In a robot's wrist, a ball screw nut must turn in its bearing exactly above a second nut on the same shaft. This part holds the upper bearing. Take the shaft's axis as origin, with height zero at the tops of two cast pillars that stand behind it, x -59 to -25 and y 33 to 42.5 on both sides. They offer M4 threads at (-53, ±38) and (-31, ±38) and 4 mm dowels at (-42, ±38). The bearing has a 56 mm pilot reaching 8 mm below a 72 mm flange, with six M4 screws on a 64 circle. A pulley turns 2 mm below the pillar tops. Thrust peaks at 600 N either way; a falling load may strike harder, with up to 12 kN by estimate. Make 500 a year.

The bearing's position decides the fit of the shaft in both nuts, so this is a precise plate: 42CrMo4 steel, bought quenched and tempered to a yield of at least 650 MPa, then milled, with bore and dowel holes finished in one clamping. It is blackened and oiled against rust.

It is 8 mm thick, so the bearing's pilot ends flush with the underside and stays clear of the pulley. The rear is square over the pillars; the front is a 38 mm radius just outside the bearing's flange. One dowel hole is round and the other a short slot, so that spacing errors do not bind.

The plate overhangs its pillars. The bearing's flange, screwed down all round, stiffens the front, so the section that counts lies about 20 mm behind the axis, where the bore leaves 44 mm of width. Its modulus is 44 x 8²/6 = 470 mm³, so 600 N gives 600 x 20/470 = 26 MPa. The 12 kN estimated for a falling load give 12,000 x 20/470 = 511 MPa, and that blow chooses the steel. 6061-T6, at 275 MPa, would yield near 6.5 kN, little more than half of it; the steel bears 650 x 470/20 = 15 kN. The price is weight, 285 g instead of 98. If the pillars are aluminium, they also grow more than the plate: 30 K of warmth shifts the bore by up to 57 x 0.00001 x 30 = 0.017 mm against the lower nut, so the shaft must be tried warm. The blow must still be tested, as the pillars and their screws take it too.

The part in CadQuery (millimetres):

```python
"""Nut carrier, of 42CrMo4 quenched and tempered; 6061-T6 would yield under a falling load."""

import math
import cadquery as cq

OUTER_LENGTH = 275
CLEAR = {3: 3.4, 4: 4.5, 5: 5.5, 8: 9}
LEAD_IN = 0.5
DOWEL_FIT = 0.03
PILLAR_X, PILLAR_Y, CARRIER_T, CARRIER_R = (216, 250), (33, 42.5), 8, 38
CARRIER_SCREWS = [(x, s * 38) for x in (222, 244) for s in (-1, 1)]
CARRIER_DOWELS, DOWEL = [(233, s * 38) for s in (-1, 1)], (4, 12)
NUT_PILOT = 56
NUT_CIRCLE = 64
NUT_SCREWS = 6


def polar(r, degrees):
    return r * math.cos(math.radians(degrees)), r * math.sin(math.radians(degrees))


def carrier_outline():
    rear, front, half = PILLAR_X[0] - OUTER_LENGTH, PILLAR_X[1] - OUTER_LENGTH, PILLAR_Y[1]
    touch = math.degrees(math.atan2(half, front) - math.acos(CARRIER_R / math.hypot(front, half)))
    return (
        cq.Workplane("XY")
        .moveTo(*polar(CARRIER_R, -touch))
        .threePointArc((CARRIER_R, 0), polar(CARRIER_R, touch))
        .lineTo(front, half)
        .lineTo(rear, half)
        .lineTo(rear, -half)
        .lineTo(front, -half)
        .close()
    )


def from_nose(points):
    return [(x - OUTER_LENGTH, y) for x, y in points]


carrier = (
    carrier_outline()
    .extrude(CARRIER_T)
    .edges("|Z and <X")
    .fillet(4)
    .faces(">Z")
    .workplane(origin=(0, 0, 0))
    # A bore with a lead-in at its mouth.
    .cskHole(NUT_PILOT, NUT_PILOT + 2 * LEAD_IN, 90)
    .polarArray(NUT_CIRCLE / 2, 30, 360, NUT_SCREWS)
    .hole(4)
    .pushPoints(from_nose(CARRIER_SCREWS))
    .hole(CLEAR[4])
    .pushPoints(from_nose(CARRIER_DOWELS[:1]))
    .hole(DOWEL[0] + DOWEL_FIT)
    # The second dowel of a pair only clocks its piece.
    .pushPoints(from_nose(CARRIER_DOWELS[1:]))
    .slot2D(1 + DOWEL[0] + DOWEL_FIT, DOWEL[0] + DOWEL_FIT, 90)
    .cutThruAll()
)

result = carrier
```
